A motor's position sensor sits behind its rear shield and needs a removable cover. Take the shield's rear face as datum.

1. The shield has a 156 mm bore, 7 mm deep, and four M5 threads on a 168 mm circle.
2. The turning shaft end reaches 31 mm behind the face, with a 24 mm nut on it. The sensor body is 47 mm across and reaches 20.5 mm. Its plug reaches 38 mm from the axis, its socket 16.5 mm behind the face, and the lead runs on to a hole 63 mm from the axis.
3. The cover must stay within the motor's width of 188 mm, and may reach 50 mm behind the face.
4. Dust and splashing water stay out (IP54).
5. It must come off without levers when the sensor is reset, and be earthed through its seat.
6. 1,500 a year are needed.

A tight joint needs a turned spigot with a seal groove, which a thin pressing can't give. I cast the cover in A356 in a permanent mould and turn the joint. The fits stay free of paint, so bare metal earths it.

The body is a cone with a 4 mm wall, from 152 mm at the foot to 92 mm at the end. The slope releases it from the mould and leaves the width near the foot, where the lead runs. It is 37 mm deep, so its inside clears the shaft end by 2 mm.

The spigot is 155.9 mm across and 6.5 mm long. Its groove leaves 1.5 mm for a 2 mm O-ring, a squeeze of a quarter. That ring holds the cover fast, so the 178 mm rim has two M5 threads besides its four screw holes. Two of the cover's own screws, turned into them, push it off.

The part in FreeCAD (millimetres):

```python
"""Sensor cover."""

from math import cos, radians, sin, tan
import FreeCAD as App
import Part
from FreeCAD import Vector

CLEARANCE = {3: 3.4, 4: 4.5, 5: 5.5, 6: 6.6}
LEAD_IN = 0.5
COVER_D = 178
COVER_WALL = 4
COVER_PCD = 168
COVER_THREAD = 5
COVER_JACKS = 2  # threads in its rim, in which two of its own screws push it off
COVER_H, COVER_FOOT_D, COVER_TOP_D = 37, 152, 92
COVER_SPIGOT_D, COVER_PLAY, COVER_SPIGOT_H, COVER_BORE = 156, 0.1, 6.5, 144
ORING_GROOVE_W = 2.65
ORING_GROOVE_DEPTH = 1.5
ORING_Z = 2.6
COVER_ORING = COVER_SPIGOT_D - 2 * ORING_GROOVE_DEPTH


def polar(r, angle):
    return r * cos(radians(angle)), r * sin(radians(angle))


def bolt_circle(pcd, count=4, first=45):
    return [polar(pcd / 2, first + k * 360 / count) for k in range(count)]


def half_section(*points, rounds=()):
    """The half section (r, z) of a round piece. rounds: (corner, radius)."""
    radii = dict(rounds)
    corners = [Vector(r, 0, z) for r, z in points]
    starts, ends, arcs = [], [], []
    for i, point in enumerate(points):
        corner = corners[i]
        start = end = corner
        if point in radii:
            radius = radii[point]
            back = (corners[i - 1] - corner).normalize()
            ahead = (corners[(i + 1) % len(corners)] - corner).normalize()
            half = back.getAngle(ahead) / 2
            start = corner + back * (radius / tan(half))
            end = corner + ahead * (radius / tan(half))
            middle = corner + (back + ahead).normalize() * (radius / sin(half) - radius)
            arcs.append(Part.Arc(start, middle, end).toShape())
        else:
            arcs.append(None)
        starts.append(start)
        ends.append(end)

    edges = []
    for i, arc in enumerate(arcs):
        if arc:
            edges.append(arc)
        edges.append(Part.LineSegment(ends[i], starts[(i + 1) % len(starts)]).toShape())
    return Part.Face(Part.Wire(edges))


def o_ring_groove(root, z, outside):
    """Its half section, as points from the top down."""
    low, high = z - ORING_GROOVE_W / 2, z + ORING_GROOVE_W / 2
    return [(outside, high), (root / 2, high), (root / 2, low), (outside, low)]


def cover_shell():
    """The cover's cone, as points from the foot of its outside round to the mouth of its inside."""
    return [(COVER_FOOT_D / 2, -COVER_WALL), (COVER_TOP_D / 2, -COVER_H), (0, -COVER_H), (0, COVER_WALL - COVER_H), (COVER_TOP_D / 2 - 1.8, COVER_WALL - COVER_H), (COVER_BORE / 2, -2.5)]


def cover_rounds():
    shell = cover_shell()
    return [(shell[0], 3), (shell[1], 8), (shell[4], 4), (shell[5], 4)]


def rim_hole(x, y, radius):
    return Part.makeCylinder(radius, COVER_WALL + 2, Vector(x, y, -COVER_WALL - 1))


rim, spigot, c = COVER_D / 2, (COVER_SPIGOT_D - COVER_PLAY) / 2, LEAD_IN
section = half_section(*cover_shell(), (COVER_BORE / 2 + 0.4, COVER_SPIGOT_H), (spigot - c, COVER_SPIGOT_H), (spigot, COVER_SPIGOT_H - c),
                       *o_ring_groove(COVER_ORING, ORING_Z, spigot), (spigot, 0), (rim, 0), (rim, -COVER_WALL),
                       rounds=cover_rounds())
cover = section.revolve(Vector(0, 0, 0), Vector(0, 0, 1), 360)

holes = [rim_hole(x, y, CLEARANCE[COVER_THREAD] / 2) for x, y in bolt_circle(COVER_PCD)]
holes += [rim_hole(x, y, COVER_THREAD / 2) for x, y in bolt_circle(COVER_PCD, COVER_JACKS, 0)]
cover = cover.cut(holes).removeSplitter()

result = cover
Part.show(result)
```
